A contactless charging pad of 312 x 146 x 20 mm and 2.6 kg has to sit flush in the right side cover of a driverless carrier, and this part holds it there. Taking the cover's outer face and the pad's middle as datum, the cover is 1.9 mm steel with an opening 320 mm wide, which starts 77 mm above the datum and runs out through the cover's lower edge, 75 mm below it; the pad's four M4 screws stand on 288 x 122 mm and come through to its back, where a 36 x 18 mm socket lies 48 mm to the left, seen from outside, and 4 mm up. Sixty are needed a year, and the cover is lifted off for service with the pad in it.

The pad's back lies 20 mm behind the cover's face, so the part is a shallow tray that hangs from the cover's inside. Sixty a year don't justify a drawing tool; four bends in 1.9 mm DC01 make the tray, which is left open at top and bottom.

Its floor is 322 mm wide inside, 5 mm more than the pad on each side, and as high as the pad. The two sides rise 18.1 mm to brims 27 mm wide, which lie flat on the cover and give room for welds. DC01 bends and welds easily, and it matches the cover's thickness. Once welded, the tray also stiffens the cover across its large opening.

Four 5.4 mm holes take self-clinching M4 nuts, so the pad is changed from outside with one key. A 42 x 24 mm window leaves 3 mm round the socket for its plug.

CAD program (CadQuery, mm):

```python
"""Pad carrier. Spot welded behind the right cover; the charging pad lies in it.

x points out of the cover, whose outer face is at x = 640; y runs along the cover, to the right seen from outside, and z up.
The pad's middle is at y = 0, z = 388.
"""

import cadquery as cq

T2 = 1.9
BEND_R = {T2: 3}  # inside radius for each thickness
CLINCH = {4: (5.4, 7.9), 5: (6.4, 8.7)}  # self-clinching nuts: hole and body
HALF_W = 640
PAD_W, PAD_H, PAD_T, PAD_Z, PAD_HOLES = 312, 146, 20, 388, (288, 122)
PAD_OUTLET, PAD_SOCKET = (-48, PAD_Z + 4), (36, 18, 14)
RIGHT = cq.Workplane("YZ", origin=(HALF_W, 0, 0))

face, back, side, brim = HALF_W - T2, HALF_W - PAD_T, PAD_W / 2 + 5, PAD_W / 2 + 32
section = [
    (face, -brim), (face, -side), (back, -side), (back, side), (face, side), (face, brim),
    (face - T2, brim), (face - T2, side + T2), (back - T2, side + T2),
    (back - T2, -side - T2), (face - T2, -side - T2), (face - T2, -brim),
]


def at_bend(edge):
    return abs(edge.Center().y) < brim - 1


window = cq.Sketch().rect(PAD_SOCKET[0] + 6, PAD_SOCKET[1] + 6).vertices().fillet(6)

carrier = (
    cq.Workplane("XY", origin=(0, 0, PAD_Z - PAD_H / 2))
    .polyline(section)
    .close()
    .extrude(PAD_H)
    # inside of the bends, then outside
    .edges("|Z").edges("not(<X or >X)").filter(at_bend).fillet(BEND_R[T2])
    .edges("|Z").edges("<X or >X").filter(at_bend).fillet(BEND_R[T2] + T2)
    # clinch nuts that hold the pad
    .copyWorkplane(RIGHT)
    .center(0, PAD_Z)
    .rarray(*PAD_HOLES, 2, 2)
    .circle(CLINCH[4][0] / 2)
    .cutThruAll()
    # window for the pad's socket
    .copyWorkplane(RIGHT)
    .center(*PAD_OUTLET)
    .placeSketch(window)
    .cutThruAll()
)

result = carrier
```
